- Seals the outlet under a drone's plastic spray tank. One lies above a strainer flange, one below it.
- Datum: the outlet's centre.
- The flanges under the tank are 82 x 46 mm with 8 mm corners.
- Upper joint: a 30 mm outlet, in which a 29.2 mm dome stands. Lower joint: an opening of 50 x 35 mm, through which a 22 mm filter passes.
- Four screws, 32 mm to either side and 14 mm to front and rear, run through collars 9 mm across. The collars stop the flanges 2 mm apart.
- The tank's wall is moulded without a machined face, so it is slightly uneven.
- Less than 0.1 bar of water with crop chemicals; 0 to 40 °C.
- 2,000 a year.

The collars fix the gap at 2 mm, so what I choose is how much softer and thicker the seal should be. A solid rubber sheet would need a high clamping force to follow an uneven tank wall, and the flanges are plastic. Closed-cell EPDM foam gives way easily, soaks up no liquid and stands most water-based chemicals; the harsher ones are to be tested.

I take 3 mm sheet. The collars squeeze it by a third, which takes up the wall's waviness and can't be overdone with the screws.

One shape serves both joints. It has the flanges' outline, a 30 mm hole for dome and filter, and four 9 mm holes that fit round the collars and locate it. At least 4 mm of foam remains outside each collar.

A flat shape in soft sheet is cut on a steel-rule die, the cheapest tool there is.

CAD program (FreeCAD, mm):

```python
"""Outlet gasket."""

import FreeCAD as App
import Part
from FreeCAD import Vector

OUTLET_D = 30
OUTLET_SCREWS = [(x, y) for x in (-32, 32) for y in (-14, 14)]


def box(u0, u1, v0, v1, height, radius):
    """A plate from z = 0 with its upright edges rounded."""
    plate = Part.makeBox(u1 - u0, v1 - v0, height, Vector(u0, v0, 0))
    upright = [e for e in plate.Edges if e.BoundBox.ZLength > height / 2]
    return plate.makeFillet(radius, upright)


GASKET_SHEET = 3
OUTLET_STOP_D = 9

gasket = box(-41, 41, -23, 23, GASKET_SHEET, 8)
holes = [Part.makeCylinder(OUTLET_D / 2, GASKET_SHEET)]
for x, y in OUTLET_SCREWS:
    holes.append(Part.makeCylinder(OUTLET_STOP_D / 2, GASKET_SHEET, Vector(x, y, 0)))
gasket = gasket.cut(holes)

result = gasket
Part.show(result)
```
